In a 3 V toy, this contact meets the plus pole of one AAA cell and takes up to 0.6 A to a soldered wire. A cell put in backward must not make contact.

- Datum: the cell's axis, and the end wall of the bay.
- A slot along the wall is 0.5 mm deep and reaches 4.2 mm to each side of the axis. That is its size at the roof, 5.4 mm above the axis; draft widens it downward by 0.7° a side. It is open below: its sides end 1.9 mm under the axis, over the hollow door.
- Plastic lips cover 0.9 mm of each side of the slot, and their faces, where the cell's shoulder stops, are 1.4 mm from the wall.
- The shortest plus pole stands 0.8 mm proud.
- A gap in the roof, from 1.7 to 4.2 mm outboard of the axis (to the left, seen from the cell), leads to the wire; the roof ends 6.6 mm up.
- Nothing else may hold it. 200,000 a year.

The slot asks for a flat plate, so this is a stamping: 0.3 mm brass, nickel-plated against corrosion at the contact. It is 8.1 mm wide in the 8.4 mm slot. A barb on each edge reaches 4.35 mm from the axis. Draft has widened the slot to 4.28 mm there, so the barb bites 0.07 mm into the plastic, and the plate is simply pushed in from below.

A dimple on the cell's axis stands 0.6 mm high, which puts its top 0.9 mm from the wall. The shortest pole reaches to 0.6 mm and so touches it. The flat end of a reversed cell stops on the lips, 0.5 mm short. The dimple is 3 mm across on top, with sides at 45°.

A tag 2.2 mm wide runs up through the roof to 10.2 mm above the axis, clear of the plastic for soldering. Its 1 mm hole takes the wire.

CAD program (CadQuery, mm):

```python
"""Plus terminal. The other hand of the minus terminal, with a dimple

Seen from the cell, x runs to the right from the toy's middle, so the cell's axis is at x = -5.45;
y runs up from that axis, and z from the bay's end wall toward the cell.
"""

import cadquery as cq

BAY_ROOF = 36.6
CELL_Y = 5.45
CELL_Z = 31.2
PLATE_T = 0.3
PLATE_IN = 1.25
PLATE_OUT = 9.65
PLATE_LOW = 27.4
TAG_W, TAG_TOP, BARB = 2.2, 41.4, 0.15
DIMPLE_D, DIMPLE_H = 3, 0.6  # the shortest LR03 plus pole (0.8) reaches it between the lips; a reversed cell doesn't


def contact_outline():
    """Flat blank, y up from the cells' axis; the barbs bite into the slot."""
    low, top = PLATE_LOW - CELL_Z, BAY_ROOF - CELL_Z
    x0, x1 = PLATE_IN + 0.15, PLATE_OUT - 0.15
    edge = lambda x, way: [(x, -1.2), (x + way * (0.15 + BARB), -1.2), (x + way * (0.15 + BARB), -0.7), (x, 0.6)]
    tag = [(x1, TAG_TOP - CELL_Z), (x1 - TAG_W, TAG_TOP - CELL_Z), (x1 - TAG_W, top)]
    return [(x0, low), (x1, low), *edge(x1, 1), *tag, (x0, top), *edge(x0, -1)[::-1]]


TAG_HOLE, TAG_HOLE_D = (PLATE_OUT - 0.15 - TAG_W / 2, TAG_TOP - CELL_Z - 1.2), 1
DIMPLE_AT = (-CELL_Y, 0)


def dimple(z):
    """The face of the plus contact's dimple that rises from z."""
    cone = cq.Solid.makeCone(DIMPLE_D / 2 + DIMPLE_H, DIMPLE_D / 2, DIMPLE_H, pnt=cq.Vector(*DIMPLE_AT, z))
    return cq.Workplane(obj=cone)


def make_minus_terminal():
    """Carries a spring; its solder tag passes the bay's roof"""
    return (
        cq.Workplane("XY")
        .polyline(contact_outline())
        .close()
        .moveTo(*TAG_HOLE)
        .circle(TAG_HOLE_D / 2)
        .extrude(PLATE_T)
    )


result = make_minus_terminal().mirror("YZ").union(dimple(PLATE_T)).cut(dimple(0))
```
